The upper arm links shoulder and elbow of a 20 kg robot, 120 a year. Datum: the centre of the shoulder reducer's output face, arm upright, "out" being away from the reducer.

- Shoulder: Ø90 spigot, 18 M10 threads on Ø124, 22 deep.
- Elbow, 715 up: its face is 50 further out and looks the same way. Ø65 spigot, 18 M8 threads on Ø85, 18 deep.
- The reducers' cases, which turn against the arm, come within 6 mm of the shoulder face (Ø198) and 5 mm of the elbow face (Ø158).
- Two cable conduits, Ø28.5, pass from shoulder to elbow. Their 50 × 30 holder, with two M5 threads 32 apart, sits 216 up and 36 forward.
- Leaning 96° back, the arm lands on a Ø40 buffer 160 behind the shoulder's axis, 121.5 below it and 6 out.
- Ø8 gauge pins set both joints to zero. The turret's enters the upright arm 79 behind the shoulder's axis and 113 above it; the elbow housing's enters 60 behind the elbow's axis and 104 below it, with the forearm square to the arm.
- An M5 screw holds the earth lead's lug in the middle of the shoulder's screw floor, on the side away from the reducer.
- On the outer side, four M6 threads (36 × 313 apart) and four Ø5 dowel holes (36 × 345 apart) take what is mounted on the arm.

The shoulder gives 3,062 Nm at peak, so the buffer sees 19 kN. The arm's own weight loads the shoulder: keep it low.

Low weight, torsion from a load carried to one side, and cables inside all point to a closed hollow section. A cored A356 sand casting gives it in one piece, and at 120 a year a pattern is affordable.

The arm leans outward as it rises, to bring the elbow face 50 mm further out. The flanks are 9 mm thick. If the whole 3,062 Nm reached mid-arm, flanks 150 mm apart would carry 20 kN each, about 23 MPa over 9 × 100 mm. The screw floors are 28 mm thick at the shoulder and 20 at the elbow, with four 8 mm ribs running from each hub up the walls.

A window opposite each hub lets in the output screws and the steel ring under their heads, supports the core, and passes the conduits. The holder gets a pad inside the back and is screwed from outside.

The stop lug's face is inclined 6°, so it lands flat on the buffer at 96°.

The part in build123d (millimetres):

```python
"""Upper arm. The origin lies on the shoulder's axis, 76 from the brief's datum towards the reducer; -x points out, -y forward and z up."""

import math
from functools import cache
from typing import NamedTuple
from build123d import *

SHOULDER_UP = 415
ARM_LENGTH = 715
PITCHES = {3: 0.5, 4: 0.7, 5: 0.8, 6: 1, 8: 1.25, 10: 1.5, 12: 1.75, 16: 2}
TAP_DRILL = {3: 2.5, 4: 3.3, 5: 4.2, 6: 5, 8: 6.8, 10: 8.5, 12: 10.2}
CLEAR = {3: 3.4, 4: 4.5, 5: 5.5, 6: 6.6, 8: 9, 10: 11, 16: 17.5}
POINT = 0.5 / math.tan(math.radians(70))  # length of a 140 degree drill point, in diameters
LEAD_IN = 0.5
DRAFT = 1.5
ZERO_PIN = 8


def facing(way, x=0, y=0, z=0):
    """A plane through a point that looks along an axis. Its u is y if it looks along x, and x otherwise."""
    normal = Vector(*[float(way[0] + "1") * (way[1] == name) for name in "XYZ"])
    return Plane((x, y, z), x_dir=(0, 1, 0) if way[1] == "X" else (1, 0, 0), z_dir=normal)


def ring(count, circle, start=0):
    """Spots on a bolt circle."""
    turns = [math.radians(start + 360 * k / count) for k in range(count)]
    return [(circle / 2 * math.cos(t), circle / 2 * math.sin(t)) for t in turns]


class Holes(NamedTuple):
    """Like holes in one face, whose normal points out of the piece."""
    face: Plane
    spots: list
    d: float
    depth: float
    kind: str = "plain"  # plain, tap or ream
    blind: bool = False
    sink: tuple = (0, 0)  # counterbore: diameter, depth
    cone: float = 0  # diameter of a 90 degree countersink

    @property
    def drill(self):
        return TAP_DRILL[self.d] if self.kind == "tap" else round(self.d, 1) - (0.2 if self.d < 13 else 0.25) if self.kind == "ream" else self.d

    @property
    def drilled(self):
        """Depth of the drill's full diameter."""
        return self.depth + self.blind * {"tap": 3 * PITCHES.get(self.d, 0), "ream": 1.5, "plain": 0}[self.kind]

    def from_behind(self):
        """The same through holes, seen from their other end, where they have no counterbore."""
        face = self.face.offset(-self.depth)
        return self._replace(face=Plane(face.origin, face.x_dir, -face.z_dir), spots=[(u, -v) for u, v in self.spots], sink=(0, 0))

    def seats(self):
        """Where the screws' heads bear."""
        return [self.face.location * Pos(u, v, -self.sink[1]) for u, v in self.spots]

    def threads(self):
        return [{"male": False, "d": self.d, "pitch": PITCHES[self.d], "from": [*self.face.from_local_coords((u, v, 0))],
                 "to": [*self.face.from_local_coords((u, v, -self.depth))]} for u, v in self.spots]


def tapped(face, spots, size, depth, blind=True):
    return Holes(face, spots, size, depth, "tap", blind)


def cleared(face, spots, size, depth, sink=(0, 0), cone=0):
    return Holes(face, spots, CLEAR[size], depth, sink=sink, cone=cone)


def reamed(face, spots, d, depth, blind=True):
    return Holes(face, spots, d, depth, "ream", blind)


def drill(*patterns):
    """Cuts hole patterns into the part that is being built."""
    for holes in patterns:
        r, core, (sink, sunk) = holes.d / 2, holes.drill / 2, holes.sink
        mouth = [(sink / 2, 0), (sink / 2, -sunk), (r, -sunk)] if sink else [(holes.cone / 2, 0), (r, r - holes.cone / 2)] if holes.cone else [(r, 0)]
        foot = [(core, -holes.depth), (core, -holes.drilled)] if holes.blind and holes.kind != "plain" else []
        tool = turned([(0, 0), *mouth, (r, -holes.depth), *foot, (0, -holes.drilled - holes.blind * POINT * holes.drill)])
        add([tool.moved(holes.face.location * Pos(u, v)) for u, v in holes.spots], mode=Mode.SUBTRACT)


def outline(points, plane=Plane.XY, radius=0):
    """A polygon, with its corners rounded."""
    with BuildSketch(plane) as sketch:
        with BuildLine():
            Polyline(*points, close=True)
        make_face()
        if radius:
            fillet(sketch.vertices(), radius)
    return sketch.sketch.faces()[0]


def oblong(u0, u1, v0, v1, plane=Plane.XY, radius=0):
    return outline([(u0, v0), (u1, v0), (u1, v1), (u0, v1)], plane, radius)


def centred(width, length, radius=0, plane=Plane.XY):
    return oblong(-width / 2, width / 2, -length / 2, length / 2, plane, radius)


def wrapped(circles, plane=Plane.XY):
    """What a taut string round circles (u, v, r) encloses; they are listed anticlockwise."""
    turns = [math.atan2(b[1] - a[1], b[0] - a[0]) - math.acos((a[2] - b[2]) / math.dist(a[:2], b[:2])) for a, b in zip(circles, circles[1:] + circles[:1])]
    rim = lambda c, t: (c[0] + c[2] * math.cos(t), c[1] + c[2] * math.sin(t))
    with BuildSketch(plane) as sketch:
        with BuildLine():
            for k, circle in enumerate(circles):
                on, off = turns[k - 1], turns[k]
                ThreePointArc(rim(circle, on), rim(circle, on + (off - on) % math.tau / 2), rim(circle, off))
                Line(rim(circle, off), rim(circles[(k + 1) % len(circles)], off))
        make_face()
    return sketch.sketch.faces()[0]


def turned(profile, at=Plane.XY, radius=0):
    """The solid of a profile (r, z), revolved about the normal of a plane."""
    with BuildPart() as solid:
        revolve(outline(profile, Plane.XZ), Axis.Z)
        if radius:
            fillet(solid.edges().filter_by(GeomType.CIRCLE), radius)
    return solid.part.solid().moved(at.location)


def steps(*rows):
    """A stepped line (r, z) from rows (diameter, from z, to z)."""
    return [point for d, z0, z1 in rows for point in ((d / 2, z0), (d / 2, z1))]


def rod(at, *rows):
    """A stepped cylinder along the normal of a plane."""
    return turned([(0, rows[0][1]), *steps(*rows), (0, rows[-1][2])], at)


def seat(at, *rows):
    """The cutter of a stepped bore: rows (diameter, depth) from the mouth inward, each with its lead-in."""
    profile, top = [(0, 0)], 0
    for d, depth in rows:
        profile += [(d / 2 + LEAD_IN, -top), (d / 2, -top - LEAD_IN), (d / 2, -depth)]
        top = depth
    return turned([*profile, (0, -top)], at)


def prism(face, way, taper=0):
    """A face extruded along a vector."""
    with BuildPart() as solid:
        extrude(face if face.normal_at().dot(Vector(way)) > 0 else -face, Vector(way).length, taper=taper)
    return solid.part.solid()


def drafted(face, up, down):
    """A face on the parting, extruded to both sides of it with draft."""
    with BuildPart() as solid:
        extrude(face, up, taper=DRAFT)
        extrude(-face, down, taper=DRAFT)
    return solid.part.solid()


BUFFER_SEAT = 277.5
BUFFER_H = 16
ZERO2 = (79, 113)  # the shoulder's gauge pin: (y, z) from the shoulder's axis, with the arm upright
ARM_PARTING, ARM_R, ARM_BEVEL, ARM_BEVEL_X = -142, (113, 91), 28, (-143, -191)
ARM_BACK = [(-78, -130), (-88, 60), (-128, 470), (-134, 830)]  # its side view (x, z): the back, and the crown with its two slopes
ARM_CROWN = [(-197, 830), (-261, 595), (-240, 168), (-153, -130)]
ARM_FLANK, ARM_BACK_T, ARM_CROWN_T = 9, (20, 20, 10, 17), (17, 15, 13, 13)  # the walls, at each point of the side view
ARM_WINDOWS = [[(0, 0, 81), (0, 92, 45)], [(0, 634, 43), (0, ARM_LENGTH, 65)]]
FLUTE_Z, FLUTE_DEPTH = (25, 700), 11
HUB_FACE, HUB_D, HUB_FLOOR, HUB_PILOT = (-76, -126), (172, 136), (-106, -148), (90, 65)
HUB_RING, HUB_RING_X, HUB_RIBS, RIB_T = (76, 55), (-136, -186), [(30, 150, 210, 330), (0, 180, 235, 305)], 8
PRESSURE_RINGS, RING_SEATS = [(144, 104), (102, 68)], [floor + 2 for floor in HUB_FLOOR]
STOP_LUG, STOP_ANGLE = (-64, 70, 145, 198), 96  # the lug (x, from y, z, z) lands flat on the buffer when the arm leans so far back
ZERO3 = (60, -104)  # the elbow's gauge pin: (y, z) from the elbow's axis, with the forearm square to the arm
HOLDER_SEAT, HOLDER_WALL, HOLDER_SIZE, HOLDER_SPOTS = facing("-X", -122, -36, 216), 20, (50, 30, 78), [(-16, 0), (16, 0)]  # the conduits' holder stands on a pad inside the back
R2_OUT, R3_OUT = ring(18, 124), ring(18, 85)
ARM_HUBS = [lambda way, x: facing(way, x), lambda way, x: facing(way, x, z=ARM_LENGTH)]
CROWN_TILT = math.degrees(math.atan2(ARM_CROWN[2][0] - ARM_CROWN[1][0], ARM_CROWN[1][1] - ARM_CROWN[2][1]))
CROWN = facing("-X", ARM_CROWN[2][0], 0, ARM_CROWN[2][1]).rotated((0, -CROWN_TILT, 0))
ARM_HOLES = dict(
    shoulder=cleared(ARM_HUBS[0]("-X", RING_SEATS[0]), R2_OUT, 10, HUB_FACE[0] - RING_SEATS[0]),
    elbow=cleared(ARM_HUBS[1]("-X", RING_SEATS[1]), R3_OUT, 8, HUB_FACE[1] - RING_SEATS[1]),
    earth=tapped(ARM_HUBS[0]("-X", RING_SEATS[0]), [(0, 0)], 5, 10),
    holder=cleared(facing("+X", *HOLDER_SEAT.offset(-HOLDER_WALL).origin), HOLDER_SPOTS, 5, HOLDER_WALL, sink=(9.5, 8)),
    zero2=reamed(ARM_HUBS[0]("+X", -90), [ZERO2], ZERO_PIN, 14),
    zero3=reamed(ARM_HUBS[1]("+X", -128), [ZERO3], ZERO_PIN, 10),
    mounts=tapped(CROWN, [(u, -v) for u in (-18, 18) for v in (38, 351)], 6, ARM_CROWN_T[1] + 1, blind=False),
    dowels=reamed(CROWN, [(u, -v) for u in (-18, 18) for v in (22, 367)], 5, 4))


def arm_plan(x, radii):
    return wrapped([(0, 0, radii[0]), (0, ARM_LENGTH, radii[1])], facing("+X", x))


def arm_form(inside=False):
    """The arm's faceted form, or the room in it."""
    bevel, inset = math.tan(math.radians(ARM_BEVEL)), inside * ARM_FLANK
    with BuildPart() as form:
        add(drafted(arm_plan(ARM_PARTING, [r - inset for r in ARM_R]), 75, 125))
        start = ARM_PARTING + 75
        radii = [r + (start - x) * bevel - inset / math.cos(math.radians(ARM_BEVEL)) for r, x in zip(ARM_R, ARM_BEVEL_X)]
        add(prism(arm_plan(start, radii), (-196, 0, 0), ARM_BEVEL), mode=Mode.INTERSECT)
        side = [(x - inside * t, z) for (x, z), t in zip(ARM_BACK, ARM_BACK_T)] + [(x + inside * t, z) for (x, z), t in zip(ARM_CROWN, ARM_CROWN_T)]
        add(prism(outline(side, Plane.XZ.offset(-150), 10 if inside else 20), (0, -300, 0)), mode=Mode.INTERSECT)
    return form.part


def arm_flank(z):
    return ARM_R[0] + (ARM_R[1] - ARM_R[0]) * z / ARM_LENGTH


def arm_flute(side, grow=0):
    """The long lens that waists each flank."""
    z0, z1 = FLUTE_Z
    level = lambda z: ARM_BEVEL_X[0] + (ARM_BEVEL_X[1] - ARM_BEVEL_X[0]) * z / ARM_LENGTH + 1 + grow
    path = [(level(z), side * (arm_flank(z) - 1 - deep - grow), z) for z, deep in ((z0 - 30, -2.5), ((z0 + z1) / 2, FLUTE_DEPTH), (z1 + 30, -2.5))]
    cut = [(0, 0), (30, side * 24), (-60, side * 24), (-60, -side * 2)]
    with BuildPart() as flute:
        loft([outline([(x + u, y + v) for u, v in cut], Plane.XY.offset(z), 5) for x, y, z in path])
    return flute.part


@cache
def arm_body():
    with BuildPart() as body:
        add(arm_form())
        for side, radius in ((1, 8), (-1, 7)):  # the rim of the back, then of the crown
            flat = [face for face in body.faces() if face.normal_at().X * side > 0.9]
            fillet([edge for edge in body.edges() if sum(edge.is_same(e) for face in flat for e in face.edges()) == 1], radius)
        add([arm_flute(side) for side in (1, -1)], mode=Mode.SUBTRACT)
        for hub, face, d in zip(ARM_HUBS, HUB_FACE, HUB_D):
            add(turned([(0, 0), (d / 2, 0), (d / 2 + 3, -16), (0, -16)], hub("+X", face)))
        x, y, z0, z1 = STOP_LUG
        land = lambda z: (SHOULDER_UP - BUFFER_SEAT - BUFFER_H + z * math.cos(math.radians(STOP_ANGLE))) / math.sin(math.radians(STOP_ANGLE))
        add(prism(outline([(y, z0), (land(z0), z0), (land(z1), z1), (y, z1)], facing("+X", x - 48), 5), (48, 0, 0), DRAFT))
    return body.part


def arm_windows():
    return [prism(wrapped(window, facing("+X", x - 6)), (-272 - x, 0, 0), DRAFT) for window, x in zip(ARM_WINDOWS, HUB_RING_X)]


@cache
def arm_room():
    with BuildPart() as room:
        add(arm_form(inside=True))
        add([arm_flute(side, ARM_FLANK) for side in (1, -1)], mode=Mode.SUBTRACT)
        for hub, face, floor, r, top in zip(ARM_HUBS, HUB_FACE, HUB_FLOOR, HUB_RING, HUB_RING_X):
            add(turned([(0, 0), (r + 12, 0), (r + 9, floor - face), (r + 5, top - face), (r, top - face), (r - 3, floor - face), (0, floor - face)], hub("+X", face)), mode=Mode.SUBTRACT)
        for hub, face, r, top, angles in zip(ARM_HUBS, HUB_FACE, HUB_RING, HUB_RING_X, HUB_RIBS):  # each rib runs up the flank in a gusset
            edge = [(face - 2, r + 2), (top + 1, r + 2), (top + 1, r + 22), (top - 6, r + 32), (top - 44, r + 50), (top - 44, 150), (face - 2, 150)]
            rib = prism(outline(edge, Plane.XY.offset(-RIB_T / 2)), (0, 0, RIB_T))
            add([rib.rotate(Axis.X, angle).moved(Pos(hub("+X", 0).origin)) for angle in angles], mode=Mode.SUBTRACT)
        add(prism(centred(HOLDER_SIZE[0] + 4, HOLDER_SIZE[1] + 4, 5, HOLDER_SEAT), (8, 0, 0), -20), mode=Mode.SUBTRACT)
        add(arm_windows())
    return room.part


with BuildPart() as arm:
    add(arm_body())
    add(arm_room(), mode=Mode.SUBTRACT)
    add([seat(hub("+X", face), (pilot, 5)) for hub, face, pilot in zip(ARM_HUBS, HUB_FACE, HUB_PILOT)], mode=Mode.SUBTRACT)
    add([rod(hub("-X", x), (outside + 1, 0, 8)) for hub, x, (outside, _) in zip(ARM_HUBS, RING_SEATS, PRESSURE_RINGS)], mode=Mode.SUBTRACT)
    drill(*ARM_HOLES.values())

result = arm.part
```
